A drone's arm folds by hand through 135° about this upright pin. The fixed fork has 8 mm holes through cheeks whose outer faces are 52 mm apart and inner faces 37.2 mm; between them turns a lug with two bronze bushes, bored 8 mm and 37 mm long over their flanges. With the arm open, the rotor lifts with up to 200 N, 371 mm out from the pin, which pulls hardest at the lower cheek. Play should be taken up at the cheeks without gripping the lug; the joint gets wet, must come apart for service, and is made 1,200 times a year.

Lift bends the joint with 200 × 0.371 = 74 N m. If the pin alone resists it, each cheek's inner face shears it with 74 / 0.0372 = 2.0 kN.

The pin is turned from 303 stainless, which does not rust in the bushes, and its shank is ground to 7.96 mm for a close running fit. A 12 mm head goes below. There the shear plane is solid and sees 2,000 / 49.8 = 40 MPa. The M5 thread just reaches the upper one, which would see 2,000 / 30.1 = 66 MPa.

The shank is 51.9 mm long, 0.1 less than the fork. A screw in its top therefore bears on the fork and pinches the cheeks, and the lug keeps 0.1 mm of its 0.2 mm of end play. A 4 mm hexagon socket in the head stops the pin turning while that screw is tightened.

The part in build123d (millimetres):

```python
"""Fold pin. Solid, with its head below, where the arm's lift shears it. A key holds the head while the screw on top is tightened and pinches the fork's cheeks."""

import math
from build123d import *

FOLD_PIN_D = 8
FOLD_PIN_PLAY = 0.04
FOLD_PIN_HEAD = (12, 3)
FOLD_PIN_TAP = 7.5
FOLD_PIN_KEY, FOLD_PIN_PINCH = (4, 3.5, 5.5), 0.1  # its hexagon socket: flats, depth, drilled depth; the shank is this much shorter than the fork is high
FORK_H = 52
PITCH = {2: 0.4, 2.5: 0.45, 3: 0.5, 4: 0.7, 5: 0.8, 6: 1, 8: 1.25, 10: 1.5}
TAP_DRILL = {2: 1.6, 2.5: 2.05, 3: 2.5, 4: 3.3, 5: 4.2, 6: 5, 8: 6.8, 10: 8.5}
UP = (0, 0, 1)
DOWN = (0, 0, -1)


def sin(degrees):
    return math.sin(math.radians(degrees))


def cos(degrees):
    return math.cos(math.radians(degrees))


def polar(radius, degrees):
    return (radius * cos(degrees), radius * sin(degrees))


def rod(d, length, at=(0, 0, 0), way=UP):
    """A cylinder that starts at a point and runs one way."""
    return Solid.make_cylinder(d / 2, length, Plane(at, z_dir=way))


def tapped(d, depth, at, way):
    """A blind tapped hole, with the drill's run-out below the thread."""
    return rod(d, depth, at, way).fuse(rod(TAP_DRILL[d], depth + 3 * PITCH[d], at, way))


def turned(profile, axis=Axis.Z):
    """A body of revolution from (radius, position) points."""
    points = [(r, 0, h) if axis == Axis.Z else (h, r, 0) if axis == Axis.X else (r, h, 0) for r, h in profile]
    return Solid.revolve(Face(Wire.make_polygon(points)), 360, axis)


def hexagon(flats, z0, z1):
    return Solid.extrude(Face(Wire.make_polygon([(*polar(flats / 2 / cos(30), 60 * k), z0) for k in range(6)])), (0, 0, z1 - z0))


radius, half, (head, thick), (flats, deep, drilled) = (FOLD_PIN_D - FOLD_PIN_PLAY) / 2, FORK_H / 2, FOLD_PIN_HEAD, FOLD_PIN_KEY
foot, top = -half - thick, half - FOLD_PIN_PINCH
with BuildPart() as pin:
    add(turned([(0, foot), (head / 2, foot), (head / 2, -half), (radius, -half), (radius, top - 0.5), (radius - 0.5, top), (0, top)]))
    add([tapped(5, FOLD_PIN_TAP, (0, 0, top), DOWN), hexagon(flats, foot, foot + deep), rod(flats - 0.05, drilled, (0, 0, foot))], mode=Mode.SUBTRACT)

result = pin.part
```
